- Shakes dust out of a sweeper's pleated filter. A small motor with an off-centre weight sits on it; the bar passes the shaking to the pleats.
- Datum: the plane of the pleats' tips. The box around it is 250 mm wide across the pleats.
- It hangs from two soft rubber buffers, 15 mm across with M4 threads. Their lower ends are 40 mm above the datum and 176 mm apart across the pleats. They press it lightly on the tips.
- Motor: 0.4 kg with its weight, on a foot 62 × 52 mm with two M4 screws 50 mm apart. It shakes with about 52 N at 50 Hz.
- The filter slides in and out beneath, along its pleats, and must not catch.
- Dusty, damp air.
- 300 a year.

The bar has to lie low on the pleats, yet hang from points 40 mm higher. One strip of 1.5 mm S235 does both: a flat floor, a wall bent up at each end, and an ear bent outward, its top at 41 mm to squeeze the buffer by 1 mm, with a 4.5 mm hole for the buffer's screw. Over the ears it is about 197 mm long and clears the box.

The floor is 60 mm wide, enough for the motor's foot. It widens into a tongue, 136 mm across the pleats and 84 mm along them, to spread the shaking over a longer stretch of each tip.

Both ends of the tongue turn up by 25° in 14 mm lips, so the filter slides under without catching.

The two 4 mm holes in the floor take pressed-in studs for the motor, so no loose screw heads lie against the filter. Zinc plating protects the sheet in the damp dust.

The model, in build123d:

```python
"""Shaker bar."""

import math
from functools import cache
from build123d import *

SIDES = (-1, 1)


def sin(a):
    return math.sin(math.radians(a))


def tan(a):
    return math.tan(math.radians(a))


FILTER_Z = 730
FILTER_T = 1.5
CASSETTE_Z = 625
CASSETTE_H = 50
SHAKER_Y = -130
SHAKER_BAR, BUFFER, BUFFERS, SHAKER_SCREWS = (150, 60), (15, 14), [(-88, SHAKER_Y), (88, SHAKER_Y)], [(-25, SHAKER_Y), (25, SHAKER_Y)]
SHAKER_TONGUE, SHAKER_LIP = (68, 20, 4), (25, 14)
UP = (0, 0, 1)
CLEAR = {3: 3.4, 4: 4.5, 5: 5.5, 6: 6.6, 8: 9, 10: 11}


def outline(corners):
    """A flat face through corners (u, v) or (u, v, radius)."""
    spots, path = [Vector(c[0], c[1]) for c in corners], []
    for k, (corner, here) in enumerate(zip(corners, spots)):
        a, b = (spots[k - 1] - here).normalized(), (spots[(k + 1) % len(spots)] - here).normalized()
        if len(corner) > 2 and corner[2]:
            half, r = a.get_angle(b) / 2, corner[2]
            path.append((here + a * (r / tan(half)), here + (a + b).normalized() * (r / sin(half) - r), here + b * (r / tan(half))))
        else:
            path.append((here,))
    edges = []
    for this, after in zip(path, path[1:] + path[:1]):
        edges += [Edge.make_three_point_arc(*this)] if len(this) == 3 else []
        edges += [Edge.make_line(this[-1], after[0])] if (this[-1] - after[0]).length > 1e-6 else []
    face = Face(Wire(edges))
    return face if face.normal_at().Z > 0 else -face


def oblong(u0, u1, v0, v1, r=0):
    return outline([(u0, v0, r), (u1, v0, r), (u1, v1, r), (u0, v1, r)])


def holes(spots, d, reach=13, on=Plane.XY):
    """Holes in the part that is being built, reach to each side of the plane on."""
    with Locations(on):
        with Locations(*spots):
            Hole(d / 2, reach)


def block(x0, x1, y0, y1, z0, z1, r=0, mode=Mode.ADD):
    extrude(oblong(x0, x1, y0, y1, r).moved(Location((0, 0, z0))), z1 - z0, dir=UP, mode=mode)


def fold(t, a, b, angle, leg, on=Plane.XY, corner=0):
    """Adds a bend of radius t and a flat leg to the sheet that lies on the plane on, left of the edge from a to b. A positive angle folds up.
    Gives the leg's plane: x runs out from the bend, y along it from a."""
    start, end = on.from_local_coords(a), on.from_local_coords(b)
    along, width = (end - start).normalized(), (end - start).length
    edge = Plane(start, x_dir=along.cross(on.z_dir), z_dir=on.z_dir)
    axis = Axis(start + on.z_dir * (2 * t if angle > 0 else -t), along * (-1 if angle > 0 else 1))
    revolve(Face(Wire.make_polygon([start, end, end + on.z_dir * t, start + on.z_dir * t])), axis, abs(angle))
    turned_by = lambda v: v.rotate(Axis((0, 0, 0), axis.direction), abs(angle))
    plane = Plane(axis.position + turned_by(start - axis.position), x_dir=turned_by(edge.x_dir), z_dir=turned_by(on.z_dir))
    extrude(outline([(0, 0), (leg, 0, corner), (leg, width, corner), (0, width)]).moved(plane.location), t, dir=plane.z_dir)
    return plane


@cache
def make_shaker_bar():
    """Hangs on two rubber buffers and lies across the pleats."""
    (length, width), t = SHAKER_BAR, FILTER_T
    rise = FILTER_Z - BUFFER[1] - CASSETTE_Z - CASSETTE_H - 4 * t
    with BuildPart() as bar:
        block(2 * t - length / 2, length / 2 - 2 * t, SHAKER_Y - width / 2, SHAKER_Y + width / 2, 0, t)
        for side in SIDES:
            wall = fold(t, (side * (length / 2 - 2 * t), SHAKER_Y - side * width / 2), (side * (length / 2 - 2 * t), SHAKER_Y + side * width / 2), 90, rise)
            fold(t, (rise, 0), (rise, width), -90, 22, wall, 8)
        half, near, far = SHAKER_TONGUE
        ends = SHAKER_Y - width / 2 - near, SHAKER_Y + width / 2 + far
        block(-half, half, *ends, 0, t)
        for side, y in zip(SIDES, ends):
            fold(t, (side * half, y), (-side * half, y), *SHAKER_LIP, corner=5)
        holes(SHAKER_SCREWS, 4, 3)
        holes(BUFFERS, CLEAR[4], 60)
    return bar.part


result = make_shaker_bar()
```
